- Purpose: links a leg's fork to the moving plate of a motion platform, and lets the leg swing about a level axis.
- Datum: the fork pin's axis, which crosses this part's axis at right angles. Distances run toward the plate's middle.
- Fork: 22 mm gap; its throat is 26 mm from the pin. On the housing's side, from 6 mm off the fork's middle, the throat falls away at 22° to the fork's length, to clear this part at −45°, where the leg leans nearest the housing. The pin is 12 mm, in a dry bush 14 mm outside and 20 mm long that this part holds. The fork rocks from −45° to 90°.
- Housing: two dry flanged bushes with 20 mm bore, at 38 to 48 mm and 62 to 72 mm. Their flanges, 30 mm across, face outward at 36.5 and 73.5 mm.
- It turns ±100° in them, with 0.02 to 0.12 mm of end play, and must not pull out.
- Peak load at the pin: 3,900 N across the axis.
- 300 a year.

The load hangs outside both bearings, so bending governs. At the middle of the front bush it is 3,900 × 43 / 785 = 214 MPa in the 20 mm section. That calls for 42CrMo4, turned from bar, with the journal ground to 19.97 mm for the dry bushes.

The journal meets its shoulder at 36.5 mm in a 1 mm radius, for which the bend of the front bush's flange leaves room. A grinding wheel can't reach into a sharp corner, and that would multiply by three or more a bending stress that is still 3,900 × 36.5 / 785 = 181 MPa. With the radius, the stress peaks at about twice 181 MPa, or 360 MPa, against a yield of 750 MPa for 42CrMo4 quenched and tempered.

The head is 28 mm in diameter, which leaves 7 mm of steel beside the middle of the 14 mm bore for the pin's bush, and 1.3 mm at the flats, where the bore is chamfered. Two milled flats make it 21.8 mm wide, to rock in the 22 mm gap. Its nose ends 17 mm past the pin and is chamfered; the corner swings at 21 mm radius, inside the 26 mm throat.

The flats stop at 33 mm. The full round left behind them, 3.5 mm thick, is the shoulder that runs on the front bush's flange.

The journal ends at 72.55 mm, just short of the rear flange's face. An M12 × 1 thread follows, for a nut that clamps a shim and a spacer there; the shim's thickness sets the end play.

CAD program (CadQuery, mm):

```python
"""Upper shaft."""

import cadquery as cq

FORK_GAP = 22
SIDE_PLAY = 0.2
PIN_BUSH_D = 14
CROSS_D = 28
SHAFT_D = 20
SHAFT_FLANGE_T = 1.5
SHAFT_SHIM = (18, 12, 1)
END_PLAY = 0.05
SHAFT_NOSE = 17
SHAFT_FLAT = 33
SHAFT_THREAD = 12
SHAFT_TAIL = 8.5
SHAFT_BLEND = 1  # between journal and shoulder: clears the bend of the front bush's flange
COLLAR_T = 3
HOUSING_FRONT = 38
HOUSING_BACK = 72
SHAFT_SHOULDER, COLLAR_Z = HOUSING_FRONT - SHAFT_FLANGE_T, HOUSING_BACK + SHAFT_FLANGE_T + END_PLAY
JOURNAL_END, SHAFT_END = COLLAR_Z - SHAFT_SHIM[2], COLLAR_Z + COLLAR_T + SHAFT_TAIL
LEAD_IN = 0.5
RUNNING = 0.03


def upper_shaft_blank():
    r = (SHAFT_D - RUNNING) / 2
    pitch = 1
    thread = SHAFT_THREAD / 2
    root = thread - 0.75 * pitch
    return (
        cq.Workplane("XZ")
        .moveTo(0, -SHAFT_NOSE)
        .lineTo(CROSS_D / 2 - 2, -SHAFT_NOSE)
        .lineTo(CROSS_D / 2, 2 - SHAFT_NOSE)
        .lineTo(CROSS_D / 2, SHAFT_SHOULDER)
        .lineTo(r + SHAFT_BLEND, SHAFT_SHOULDER)
        .tangentArcPoint((-SHAFT_BLEND, SHAFT_BLEND))
        .lineTo(r, JOURNAL_END - LEAD_IN)
        .lineTo(r - LEAD_IN, JOURNAL_END)
        # A relief groove, then the thread, then a chamfer
        .lineTo(root, JOURNAL_END)
        .lineTo(root, JOURNAL_END + 2)
        .lineTo(thread, JOURNAL_END + 2)
        .lineTo(thread, SHAFT_END - 0.75 * pitch)
        .lineTo(root, SHAFT_END)
        .lineTo(0, SHAFT_END)
        .close()
        .revolve(360, (0, 0, 0), (0, 1, 0))
    )


def flats(af, z0, z1):
    return (
        cq.Workplane("XY", origin=(0, 0, z0))
        .pushPoints([(side * (af / 2 + 5), 0) for side in (-1, 1)])
        .rect(10, 40)
        .extrude(z1 - z0)
    )


# The seat of the pin's bush, chamfered where it opens on the two flats for the fork's cheeks.
pin_bore = cq.Workplane("YZ").circle(PIN_BUSH_D / 2).extrude(CROSS_D, both=True)

result = (
    upper_shaft_blank()
    .cut(flats(FORK_GAP - SIDE_PLAY, -SHAFT_NOSE, SHAFT_FLAT))
    .cut(pin_bore)
    .edges(cq.selectors.BoxSelector((-FORK_GAP / 2, -1, -1), (FORK_GAP / 2, 1, 1)))
    .chamfer(LEAD_IN)
)
```
